- When a lineman swings a fuse carrier shut with a stick, its upper blade may arrive 15 mm to one side. This part steers it in from the left and presses the left leg of the contact jaw onto it.
- Datum: the mid-point between two M6 bolts, 15 mm apart, on the face where the jaw's back bears. Ahead (+X) is toward the lineman, and left (-Y) is his left as he faces the jaw.
- The foot is clamped between a steel bracket and the jaw by the left bolt only. A right-hand partner takes the other bolt and the other side.
- The jaw leg's outer face lies 21 mm left of centre up to 16 mm ahead, slopes in to 5.5 mm at 50 mm ahead, stays there up to 72 mm, then flares 35 degrees for 7 mm. The jaw is 1.5 mm thick. Its leg stands 2 to 21 mm above the bolts.
- The blade is 8 mm thick, its front edges bevelled 2 mm. Jaw and spring together press with about 19 N.
- Overhead, a latch leaf passes 34 mm above the bolts.
- Outdoors, -30 to +40 C; 3,000 a year.

A blade that comes in 15 mm aside has its outer face 15 + 4 = 19 mm from the centre. The flare runs 48 mm at 35 degrees and ends 33 mm out, so it catches that blade with 14 mm to spare and slides it inward.

As drawn, the blade then sticks, for the jaw has to flare as far as this strip does. Its 7 mm flare ends on the inside of the strip as a 1.5 mm step, whose inner corner is 8.3 mm from the centre. The flat of the blade's front still reaches 9.5 mm out there, so it butts 1.2 mm onto the jaw's end. Only a blade up to about 6.3 mm aside gets past such a step, not 15 mm. The jaw's designer is therefore asked to lengthen the upper jaw's flare from 7 to 48 mm, to line this strip to its end. That must be done before this pair is made. Its inner face then ends 31.8 mm out, still 12.8 mm beyond the blade. The lower jaw keeps its 7 mm, so the two jaws become different pieces, and only the long one may go with this pair.

The same strip backs the jaw. It runs forward beside the jaw, turns in and lies on the leg from about 64 mm ahead, right where the blade is gripped. Forming sets it about 1.5 degrees further in, which adds to the jaw's own pressure.

It is 1.2 mm stainless 301, laser-cut and then formed. This strip stays springy and needs no plating against rain. The bends have at least 4.8 mm inside radius, four times the thickness.

The foot is 32 mm high. From 40 mm ahead the strip is only 19 mm high, to match the jaw's leg. The foot's straight inner edge stops 0.2 mm short of the centre. The partner's edge is then 0.4 mm away and keeps the foot from turning on its single bolt.

CAD program (build123d, mm):

```python
"""Left guide spring."""

from math import cos, radians, sin
from build123d import *

M6_HOLE = 6.6
BRACKET_W = 106
BLADE_T, JAW_T, SPRING_T, JAW_HALF, JAW_R, CONTACT_BOLT_Y = 8, 1.5, 1.2, 21, 6, 7.5
THROAT, THROAT_FROM, THROAT_TO, FLARE = BLADE_T / 2 + JAW_T, 62, 72, 35
JAW_FOOT, JAW_LOW, JAW_TOP = -11, 2, 21


def polar(start, length, angle):
    return start[0] + length * cos(radians(angle)), start[1] + length * sin(radians(angle))


def bent(points, thickness, radius):
    """Section of a bent strip; the metal lies left of the line."""
    with BuildSketch() as section:
        with BuildLine():
            FilletPolyline(*points, radius=radius)
            offset(amount=thickness, side=Side.LEFT)
        make_face()
    return section.sketch


def outline(points, radius):
    """A polygon with rounded corners."""
    with BuildSketch() as shape:
        with BuildLine():
            FilletPolyline(*points, radius=radius, close=True)
        make_face()
    return shape.sketch


def contact_clip(leg, thickness, step, outer):
    """A U of strip on the line where jaw and spring meet; its legs narrow at x = step."""
    line = [(x, -y) for x, y in reversed(leg)] + leg
    with BuildPart() as part:
        with BuildSketch(Plane.XY.offset(JAW_FOOT)):
            add(bent(line if outer else line[::-1], thickness, JAW_R))
        extrude(amount=JAW_TOP - JAW_FOOT)
        with BuildSketch(Plane.XZ):
            add(outline([(step - 5, JAW_FOOT - 5), (150, JAW_FOOT - 5), (150, JAW_LOW), (step, JAW_LOW)], 2))
        extrude(amount=BRACKET_W, both=True, mode=Mode.SUBTRACT)
        with Locations(Plane.YZ):
            with GridLocations(2 * CONTACT_BOLT_Y, 0, 2, 1):
                Hole(M6_HOLE / 2, thickness)
    return part.part


side = -1

lip = (THROAT_TO, THROAT)
with BuildPart() as part:
    add(contact_clip([(0, JAW_HALF), (46, JAW_HALF), (THROAT_FROM, THROAT), lip, polar(lip, 48, FLARE)],
                     SPRING_T, 40, outer=True))
    split(bisect_by=Plane((0, side * 0.2, 0), z_dir=(0, side, 0)))

result = part.part
```
